- Carries rotor, bearings and code disc of a servo motor, and drives the machine.
- Datum: mounting face z = 0, output at +z.
- Output: 16 h6 from z = 5 to 35; key 5 × 5 × 25 centred at 20.5; M5 in the end.
- Seal lip on 17 mm, between z = 2.7 and −4.3.
- Front bearing, bore 17: z = −8.5 to −20.5.
- Rotor core, bore 20, with its end plates: z = −26.5 to −60.5. A tab 3 wide, reaching in to radius 9, clocks it.
- Rear bearing, bore 15: z = −77.5 to −88.5.
- Shim ring 12 × 18, nominally 0.5 thick: z = −88.5 to −89. It is chosen from 0.1 to 1 thick to set the encoder's optical gap, and the hub shifts with it.
- Encoder hub, bore 12: z = −89 to −100, held by a central M3 screw. Its 2.5 mm pin at z = −97 reaches in to radius 5, in line with the tab.
- Loads: 340 N radial at z = 20.5, 200 N axial, 5.9 N m, 4,500 rpm.
- 20,000 a year.

Every seat must run true to the two journals, so the shaft is turned from both ends on a centre, from C45 bar, and ground. The 17 mm length is hardened under the seal, where the lip would wear a groove.

Diameters fall away from a 22 mm collar, so everything slides on from one end or the other. The collar stops the front bearing on one side and the rotor on the other. A 19 mm neck gives the rear bearing its shoulder.

With the bearings 68.5 mm apart, bending peaks at the front one: 32 × 340 × 35/(π × 17³) = 25 MPa, low for C45.

The core sits on a knurl, 0.08 mm over its bore. Its keyway and the hub's lie in line and are both open toward the encoder, so the disc is clocked to the magnets. The shaft stops at z = −99, 1 mm short of the hub's floor, so the screw can clamp the hub, through the shim, against the bearing. With the thinnest shim 0.6 mm is still left.

CAD program (OpenSCAD, mm):

```openscad
// Shaft.

$fn = 96;
eps = 0.01;

STOCK = 0.5;
LEAD_IN = 0.4;
PITCH = [[2.5, 0.45], [3, 0.5], [4, 0.7], [5, 0.8]];
FRONT_L = 26.5;
FRONT_BEARING = [17, 24.4, 40, 12];
WAVE_H = 2.5;
WAVE_SEAT = 6;
FRONT_SEAT = WAVE_SEAT + WAVE_H;
// stacks are gauged under the press, and take a sheet more or less to hold their length within 0.25
SHEET = 0.5;
ACTIVE_SHEETS = 56;
END_SHEETS = 6;
YOKE_L = SHEET * (ACTIVE_SHEETS + 2 * END_SHEETS);
// 16 h6 with a DIN 332 M5 centre
SHAFT_D = 16;
SHAFT_OUT = 35;
SHAFT_STEP = 5;
SHAFT_THREAD = 12;
CENTRE_OVER = 0.8;
// DIN 6885 A in a P9 keyway
KEY_W = 5;
KEY_L = 25;
KEY_DEPTH = 3;
KEY_MIDDLE = 20.5;
KEY_NIP = 0.03;
// journals k5
COLLAR_D = 22;
ROTOR_BORE = 20;
KNURL_OVER = 0.08;
NECK_D = 19;
JOURNAL_OVER = 0.005;
TAB_W = 3;
WAY_DEPTH = 1.2;
WAY_PLAY = 0.05;
ROTOR_SHEETS = 60;
ROTOR_L = SHEET * ROTOR_SHEETS;
PLATE_T = 2;
REAR_L = 29.5;
REAR_BEARING = [15, 21.4, 35, 11];
REAR_SEAT = 17;
REAR_SHOULDER = REAR_SEAT + REAR_BEARING[3];
DECK_H = 1.5;
DECK = REAR_L + DECK_H;
PIN = [2.5, 6];
STUB_D = 12;
STUB_END = 7.5;
STUB_PLAY = 0.005;
STUB_THREAD = 9;
STUB_WAY_L = 4;
REAR_X = -FRONT_L - YOKE_L;
MIDDLE_X = -FRONT_L - YOKE_L / 2;
ROTOR_X = MIDDLE_X + ROTOR_L / 2;
DECK_X = REAR_X - DECK;
SHAFT_END = DECK_X - STUB_END;

function slope(length, degrees) = length * tan(degrees);

// How deep the tap drill's full diameter goes under a blind thread.
function drill_depth(size, thread) = thread + 2 * lookup(size, PITCH);

// A blind tapped hole that runs down from z = 0, with its 60 degree centre and its drill's point.
module tapped(size, thread) {
    core = (size - lookup(size, PITCH)) / 2;
    depth = drill_depth(size, thread);
    mouth = (size + CENTRE_OVER) / 2;
    rotate_extrude()
        polygon([
            [0, eps],
            [mouth + slope(eps, 30), eps],
            [size / 2, -(mouth - size / 2) / slope(1, 30)],
            [size / 2, -thread],
            [core, -thread],
            [core, -depth],
            [0, -depth - slope(core, 20)]
        ]);
}

// [diameter, z where it ends]
SHAFT_STEPS = [
    [SHAFT_D, SHAFT_STEP],
    [FRONT_BEARING[0] + JOURNAL_OVER, -FRONT_SEAT - FRONT_BEARING[3]],
    [COLLAR_D, ROTOR_X + PLATE_T],
    [ROTOR_BORE + KNURL_OVER, ROTOR_X - ROTOR_L - 2 * PLATE_T],
    [NECK_D, REAR_X - REAR_SEAT],
    [REAR_BEARING[0] + JOURNAL_OVER, REAR_X - REAR_SHOULDER + STOCK],
    [STUB_D - STUB_PLAY, SHAFT_END]
];
// [width, floor, start, end]
CLOCKING_WAYS = [
    [TAB_W + WAY_PLAY, ROTOR_BORE / 2 - WAY_DEPTH, REAR_X - REAR_SEAT - TAB_W, ROTOR_X + PLATE_T - LEAD_IN],
    [PIN[0] + WAY_PLAY, STUB_D / 2 - WAY_DEPTH, SHAFT_END - TAB_W, SHAFT_END + STUB_WAY_L]
];

// The start of a step of diameter d, next to one of diameter before.
function step_start(d, before, z) =
    d > before && d - before < 3 * LEAD_IN
        ? [[d / 2, z - 3 * LEAD_IN]]  // a plain cone, over which the seal's lip slides
    : before < d
        ? [[d / 2 - LEAD_IN, z], [d / 2, z - 2 * LEAD_IN]]
        : [[d / 2, z]];

// The end of a step of diameter d, next to one of diameter after.
function step_end(d, after, z) =
    d > after && d - after < 3 * LEAD_IN
        ? [[d / 2, z + 3 * LEAD_IN]]  // and one that leads the rotor core on
    : after < d
        ? [[d / 2, z + 2 * LEAD_IN], [d / 2 - LEAD_IN, z]]
        : [[d / 2, z]];

// [radius, z] from the output end to the encoder end, with a lead-in on each step.
function shaft_contour() = let (last = len(SHAFT_STEPS) - 1) [
    for (i = [0 : last])
        let (
            d = SHAFT_STEPS[i][0],
            before = i == 0 ? 0 : SHAFT_STEPS[i - 1][0],
            after = i == last ? 0 : SHAFT_STEPS[i + 1][0],
            start = i == 0 ? SHAFT_OUT : SHAFT_STEPS[i - 1][1]
        )
        each concat(step_start(d, before, start), step_end(d, after, SHAFT_STEPS[i][1]))
];

// A round-ended way along z, cut outwards from x = floor_x.
module way(width, floor_x, start, end) {
    translate([floor_x, 0, 0])
        rotate([90, 0, 90])
            linear_extrude(KEY_W)
                hull()
                    for (z = [start + width / 2, end - width / 2])
                        translate([0, z])
                            circle(d = width);
}

difference() {
    rotate_extrude()
        polygon(concat([[0, SHAFT_OUT]], shaft_contour(), [[0, SHAFT_END]]));

    for (w = CLOCKING_WAYS)
        way(w[0], w[1], w[2], w[3]);

    way(KEY_W - KEY_NIP, SHAFT_D / 2 - KEY_DEPTH,
        KEY_MIDDLE - (KEY_L - KEY_NIP) / 2, KEY_MIDDLE + (KEY_L - KEY_NIP) / 2);

    translate([0, 0, SHAFT_OUT])
        tapped(5, SHAFT_THREAD);
    translate([0, 0, SHAFT_END])
        rotate([180, 0, 0])
            tapped(3, STUB_THREAD);
}
```
